This piece carries one drive wheel of a floor scrubber robot under its steel base plate, whose underside lies 115 mm above the axle's centre (the datum); two upright steel gussets meet its inner face 38 mm fore and aft of the axle and reach 62 mm down from the base plate. The axle's M16 end has two upright flats 13 mm apart and is clamped by a nut between a 35 mm sleeve face outside and a 30.7 mm washer inside, while a brake housing 100 mm across sits on the outer face with three M5 screws on a 38 mm radius, one straight above the axle. The wheel's middle runs 83 mm outside the outer face and pushes up with 883 N, the motor twists the axle with up to 25 N m, the wet floor is 75 mm below the axle, and 2,400 are needed a year.

The overhung wheel bends this plate sideways, so thickness decides. I cut it by laser from 7.94 mm S235, which welds straight to the base plate and gussets.

To the middle of the plate the moment is 883 N × 87 mm = 77 N m. The weakest section below the gussets runs through the upper brake screw's hole: 96 − 6 = 90 mm wide, so 77,000 / (90 × 7.94² / 6) = 81 MPa. A 5 mm plate would see about 200 MPa and have little left for bumps.

The axle's hole is 16.3 mm round with flats 13.2 mm apart, so the plate itself stops the axle from turning. The brake's holes are 6 mm, to give its M5 screws play. The plate widens to 124 mm at the top for a longer weld, and ends 40 mm below the axle with 20 mm corners, 35 mm clear of the floor.

The part in CadQuery (millimetres):

```python
"""Wheel bracket. The origin lies on the axle's centre line, 56 outside the plate's outer face; x points up, and z out to the wheel."""

import cadquery as cq

HEAVY = 7.94

BASE_Z = 190
WHEEL_D = 150
BRACKET_Z = -56
AXLE_FLATS = 13

top = BASE_Z - WHEEL_D / 2
plane = cq.Workplane("XY", origin=(0, 0, BRACKET_Z))

axle = (
    plane.circle(16.3 / 2)
    .extrude(-HEAVY)
    .intersect(plane.box(20, AXLE_FLATS + 0.2, 20))
)

bracket = (
    plane.polyline([(top, -62), (top, 62), (70, 48), (-40, 48), (-40, -48), (70, -48)])
    .close()
    .extrude(-HEAVY)
    .edges("|Z and <X")
    .fillet(20)
    .cut(axle)
    .faces(">Z")
    .workplane(origin=(0, 0, BRACKET_Z))
    .polarArray(38, 0, 360, 3)
    .hole(6)
)

result = bracket
```
